At each corner of the drone's landing skids, two 20 mm aluminium tubes meet end to end with a 1 mm gap: the leg and the runner. I want a foot there that joins them and takes the wear of landing, built from two pieces round the tubes.

Datum is the middle of the gap, on the tubes' axis, which must end up 17 mm above the floor. Each tube has a 4.5 mm cross hole 12 mm from the datum. Both holes run in the same direction, 33° from horizontal, with the lower end towards the aircraft's middle. A hard landing puts about 0.9 kN on one foot. Floors are wet concrete, gravel and grass. The drone has four feet and we build 100 drones a year.

If both pieces are alike, one mould makes all 800 a year. So the foot is split along the tubes' axis, square to the cross holes, and each half is a half-round shell in PA6, which is tough and wears well.

The shell is 56 mm long, so each tube lies 27.5 mm deep in it, and its wall is 4 mm. Each half stops 0.3 mm short of the middle, so two M4 bolts through the cross holes grip the tubes firmly.

Three ribs, 34 mm across and 3 mm wide at the crest, meet the floor. They hold the axis at 17 mm and the tubes 7 mm clear. Flat bosses 14.5 mm from the axis seat the bolts. A button head 2.2 mm high stays inside the ribs. The lock nuts go on the lower end; tilted by 33°, they reach about 13 mm below the axis, 4 mm off the floor.

The model, in build123d:

```python
"""Foot shell. One of two like halves that clamp a runner to a leg and carry the aircraft on their ribs."""

from build123d import *

CLEAR = {3: 3.4, 4: 4.5, 5: 5.5}  # ISO 273 medium clearance holes
EDGE = 0.5
LEG_D = 20
FOOT_D = 34
FOOT_SHELL_D = 28
FOOT_L = 56
FOOT_BOLT_X = 12
FOOT_BOSS = (10, 14.5)
FOOT_RIB = 3
HIGH = (Align.CENTER, Align.CENTER, Align.MAX)


def half_section(rows, plane=Plane.XZ):
    """The section of a turned piece from rows of diameter and position."""
    with BuildSketch(plane) as section:
        with BuildLine():
            Polyline([(d / 2, at) for d, at in rows], close=True)
        make_face()
    return section.sketch


ALONG_X = Plane((0, 0, 0), x_dir=(0, 1, 0), z_dir=(0, 0, -1))
FOOT_BORE, FOOT_SPLIT = LEG_D, 0.3

with BuildPart() as shell:
    end = FOOT_L / 2
    rows = [(FOOT_BORE, -end), (FOOT_SHELL_D - 2, EDGE - end), (FOOT_SHELL_D, 2 - end)]
    for x in (7 - end, 0, end - 7):
        rows += [(FOOT_SHELL_D, x - FOOT_RIB / 2 - 1), (FOOT_D, x - FOOT_RIB / 2), (FOOT_D, x + FOOT_RIB / 2), (FOOT_SHELL_D, x + FOOT_RIB / 2 + 1)]
    revolve(half_section(rows + [(FOOT_SHELL_D, end - 2), (FOOT_SHELL_D - 2, end - EDGE), (FOOT_BORE, end)], ALONG_X), Axis.X)
    split(bisect_by=Plane.XY.offset(FOOT_SPLIT))
    with Locations((FOOT_BOLT_X, 0, FOOT_BOSS[1]), (-FOOT_BOLT_X, 0, FOOT_BOSS[1])):
        Cone(FOOT_BOSS[0] / 2 + 0.3, FOOT_BOSS[0] / 2, 3.5, align=HIGH)
        Hole(CLEAR[4] / 2)

result = shell.part
```
